Behind the front cover of a delivery robot sit two depth cameras, with a power switch and a charge socket below them. One bracket should place all four. Axes: x from the centreline, y forward of the drive axle, z above the ground, in mm.

- Seat: a steel bridge with its top at z 104, its front end at y 230, and M4 threads at x ±60, y 219.
- A computer's flange on that bridge ends at y 209.
- Cameras: 90 x 25 x 25, undersides at z 164, centred on x ±52, y 243. Each has two M3 threads in its underside, 45 apart along x.
- Switch: snaps into a 20 hole at x -19, z 130. Socket: M12 thread at x 19, z 130. Both face forward from y 259.
- The cover allows nothing of the bracket beyond y 260.
- Plugging in pushes with up to 50 N.

Yearly need: 3,000.

The cameras need a shelf at z 164, switch and socket an upright panel at y 259, and the bridge a foot at z 104. Joined up, these make a channel lying open to the rear, so one sheet with two bends holds everything. Galvanised steel of 2 mm is laser-cut and bent, short leg first, so that it stays clear of the punch at the second bend.

The foot starts at y 211, 2 mm ahead of the computer's flange. At 172 mm wide, the bracket surrounds the outermost camera screws at x ±74.5.

Those screws enter from below, through the shelf, with the foot in the way. Four 7 mm holes in the foot let the key through; they lie ahead of the bridge's end.

A 50 N push on the panel acts 25 mm above the foot. Across the foot, less its key holes, that gives 13 MPa.

CAD program (CadQuery, mm):

```python
"""Sensor bracket."""

import cadquery as cq

CLEAR = {3: 3.4, 4: 4.5, 5: 5.5, 6: 6.6, 8: 9}  # clearance holes, ISO 273 medium
BAND_LOW = 164
SERVICE_Z = 130
SERVICE_X = 19
BRIDGE_Z = 100
BRIDGE_T = 4
BRIDGE_TOP = BRIDGE_Z + BRIDGE_T
EYE_HOLES = 45
BASE_EYE_X = 52
BASE_EYE_Y = 243
SENSOR_T, SENSOR_WEB_Y, SENSOR_SCREWS = 2, 258, [(-60, 219), (60, 219)]
SENSOR_BEND = 2  # inner bend radius

BASE_EYE_SCREWS = [(s * BASE_EYE_X + k * EYE_HOLES / 2, BASE_EYE_Y) for s in (-1, 1) for k in (-1, 1)]

WEB_BACK = SENSOR_WEB_Y + SENSOR_T / 2
WEB_FRONT = SENSOR_WEB_Y - SENSOR_T / 2

# A strip of sheet bent along x
bracket = (
    cq.Workplane("YZ")
    .polyline([
        (211, BRIDGE_TOP),
        (WEB_BACK, BRIDGE_TOP),
        (WEB_BACK, BAND_LOW),
        (232, BAND_LOW),
        (232, BAND_LOW - SENSOR_T),
        (WEB_FRONT, BAND_LOW - SENSOR_T),
        (WEB_FRONT, BRIDGE_TOP + SENSOR_T),
        (211, BRIDGE_TOP + SENSOR_T),
    ])
    .close()
    .extrude(86, both=True)
    .edges("|X").edges(">>Y[-2]").fillet(SENSOR_BEND)
    .edges("|X").edges(">>Y[-1]").fillet(SENSOR_BEND + SENSOR_T)
)

bottom_holes = (
    cq.Workplane("XY", origin=(0, 0, BRIDGE_TOP))
    .pushPoints(SENSOR_SCREWS).circle(CLEAR[4] / 2)
    .pushPoints(BASE_EYE_SCREWS).circle(7 / 2)  # the larger ones let the key through
    .extrude(SENSOR_T)
)
top_holes = (
    cq.Workplane("XY", origin=(0, 0, BAND_LOW - SENSOR_T))
    .pushPoints(BASE_EYE_SCREWS).circle(CLEAR[3] / 2)
    .extrude(SENSOR_T)
)
web_holes = (
    cq.Workplane("XZ", origin=(0, WEB_BACK, 0))
    .pushPoints([(-SERVICE_X, SERVICE_Z)]).circle(20.2 / 2)
    .pushPoints([(SERVICE_X, SERVICE_Z)]).circle(12.2 / 2)
    .extrude(SENSOR_T)
)

result = bracket.cut(bottom_holes).cut(top_holes).cut(web_holes)
```
